Before anyone works under the raised frame, it must rest on solid steel. That is this part's job: it is pushed by hand through the carriage into the column, and pulled out again afterwards.

Distances run back from the carriage's front face. The carriage plate is 20 thick with a 32 mm hole. The column's cover has a 34 mm hole at 90. A steel shelf starts at 92, its top 15 mm below the hole's axis. At 250 to 260 a keeper with a slot 32 wide, its top 31 mm above the shelf, holds the tail down. Cables run at 310, so stop short of them.

The load is 1.13 kN, and may come on suddenly. When not in use the part hangs upright in a 30.5 mm bore. It must be easy to spot. 40 a year.

With the hole's axis 15 mm above the shelf, a 30 mm round pin lies on the steel as soon as it is in. It also passes every hole and fits the hanging bore.

The carriage bears at its mid-thickness, 10 mm back, and the shelf begins at 92, so the lever is 82 mm. 1.13 kN × 82 mm = 93 Nm on a modulus of 2,650 mm³ is 35 MPa, or 70 if the load comes on at once while the carriage already lies on the pin. C45 takes that easily and wears well under repeated use.

When the pin has just gone in, though, the carriage still stands 1 mm clear of it, and the 1 mm of play under the keeper lets the head end dip another 0.5. The pin bends 0.076 mm under the resting load, so a fall through 1.5 mm multiplies the stress by 1 + √(1 + 2 × 1.5 / 0.076) = 7.4, to about 260 MPa. Normalised C45 yields at about 305, so the pin holds, but with little to spare. Lower the frame onto the pin before anyone goes under it.

The shank is 290 long: 30 past the keeper and 20 short of the cables. A head 36 x 8 cannot enter the 32 mm hole, so it stops the pin at the right depth, and it also hangs the pin in its bore. The tip tapers by 3 mm over 6 to find the holes. It is turned from bar and painted yellow.

CAD program (FreeCAD, mm):

```python
"""Locking pin, upright as it hangs. z = 0 is the underside of its head, which meets the carriage's front face; back into the column is toward -z."""

import FreeCAD as App
import Part
from FreeCAD import Vector

PIN_D = 30
PIN_L = 290
PIN_HEAD = (36, 8)


def half_section(*points):
    """The half section (radius, z) of a round piece on the z axis."""
    corners = [Vector(x, 0, z) for x, z in points]
    return Part.Face(Part.makePolygon(corners + corners[:1]))


r, head_r, head_h = PIN_D / 2, PIN_HEAD[0] / 2, PIN_HEAD[1]
section = half_section((0, -PIN_L), (r - 3, -PIN_L), (r, 6 - PIN_L), (r, 0), (head_r, 0), (head_r, head_h - 1), (head_r - 1, head_h), (0, head_h))
pin = section.revolve(Vector(0, 0, 0), Vector(0, 0, 1), 360)

result = pin
Part.show(result)
```
